Crews swap a robot vacuum's 4.5 kg battery by sliding it in from the rear along the chassis, and this part guides it and holds the latch behind it. Datum is the chassis top, with x rearward from the drive axle and y right from the centre: the pack is 110 wide and 94 high and lies from x -40 to 199.5, the chassis has M4 nuts at x -20 and 165, y ±70, and a frame portal leaves y ±80 and z 127. The latch bar turns on an M6 shoulder screw at y -69, z 47 on the plane x 200, beside a 4 mm stop pin at y -80, z 57 and the end of a 1.5 mm lanyard at y -80, z 27; it bears 45 N if the robot is laid on its back. Yearly need: 4,000.

The chassis already forms the floor, so only two walls and a roof are missing. One 2 mm DC01 sheet gives all three, folded like a hat, with feet turned outward to the four screws. It is laser cut, bent and zinc plated, as painted walls would be scraped by every swap.

The pack has 0.7 mm of play at each side and above. That lets it slide and still leads it straight to its socket.

Walls and roof end at x 180, so the last 19.5 mm of the pack stands free for the hand. Only the left wall runs on, as a strip 47 high, and turns outward at x 200 into an ear for the latch. The ear comes from the same blank, so the latch's place relative to the pack depends on bends and not on another bracket.

The ear has a 6 mm hole for the pivot's thread and two of 4 mm, for the pressed stop pin and the lanyard.

The model, in CadQuery:

```python
"""Battery bay. Here z starts at the floor under the robot, so the chassis top lies at z = 113."""

import cadquery as cq

T2 = 2
T3 = 3
STUD4 = 4


def pairs(*spots):
    """Each spot on the left and on the right."""
    return [(x, s * y, *rest) for x, y, *rest in spots for s in (-1, 1)]


CHASSIS_Z = 110
DECKING = CHASSIS_Z + T3
BATTERY_X, BATTERY_HALF, BATTERY_H, BAY_PLAY, LATCH_X = (-40, 199.5), 55, 94, 0.7, 200
BAY_SCREWS = pairs((-20, 70), (165, 70))
BAR_PIVOT = (-69, 160)
BAR_STOP = (-80, 170)
LANYARD_HOLE = (-80, 140)


y, top, (front, rear) = BATTERY_HALF + BAY_PLAY, DECKING + BATTERY_H + BAY_PLAY, (BATTERY_X[0] + 8, 180)
ear = (LANYARD_HOLE[1] - 7, BAR_STOP[1] + 10)

# Left half of the bent sheet: roof, wall and foot
half = (
    cq.Workplane("YZ", origin=(front, 0, 0))
    .moveTo(0, top)
    .lineTo(y - T2, top)
    .tangentArcPoint((T2, -T2))
    .lineTo(y, DECKING + 2 * T2)
    .tangentArcPoint((2 * T2, -2 * T2))
    .lineTo(y + 21, DECKING)
    .lineTo(y + 21, DECKING + T2)
    .lineTo(y + 2 * T2, DECKING + T2)
    .tangentArcPoint((-T2, T2))
    .lineTo(y + T2, top - T2)
    .tangentArcPoint((-2 * T2, 2 * T2))
    .lineTo(0, top + T2)
    .close()
    .extrude(rear - front)
    .edges("|Z and >Y")
    .fillet(3)
)

# Ear on the right wall, bent outwards at the rear
latch_ear = (
    cq.Workplane("XY", origin=(0, 0, ear[0]))
    .moveTo(rear, -y)
    .lineTo(LATCH_X - 2 * T2, -y)
    .tangentArcPoint((2 * T2, -2 * T2))
    .lineTo(LATCH_X, -y - 32)
    .lineTo(LATCH_X - T2, -y - 32)
    .lineTo(LATCH_X - T2, -y - 2 * T2)
    .tangentArcPoint((-T2, T2))
    .lineTo(rear, -y - T2)
    .close()
    .extrude(ear[1] - ear[0])
    .edges("|X and <Y")
    .fillet(3)
)

bay_screws = cq.Workplane("XY", origin=(0, 0, DECKING)).pushPoints(BAY_SCREWS).circle(5.5 / 2).extrude(T2)
latch = cq.Workplane("YZ", origin=(LATCH_X, 0, 0))
pivot_hole = latch.pushPoints([BAR_PIVOT]).circle(6 / 2).extrude(-T2)
stud_holes = latch.pushPoints([BAR_STOP, LANYARD_HOLE]).circle(STUD4 / 2).extrude(-T2)

result = (
    half.mirror("XZ", union=True)
    .union(latch_ear)
    .cut(bay_screws)
    .cut(pivot_hole)
    .cut(stud_holes)
)
```
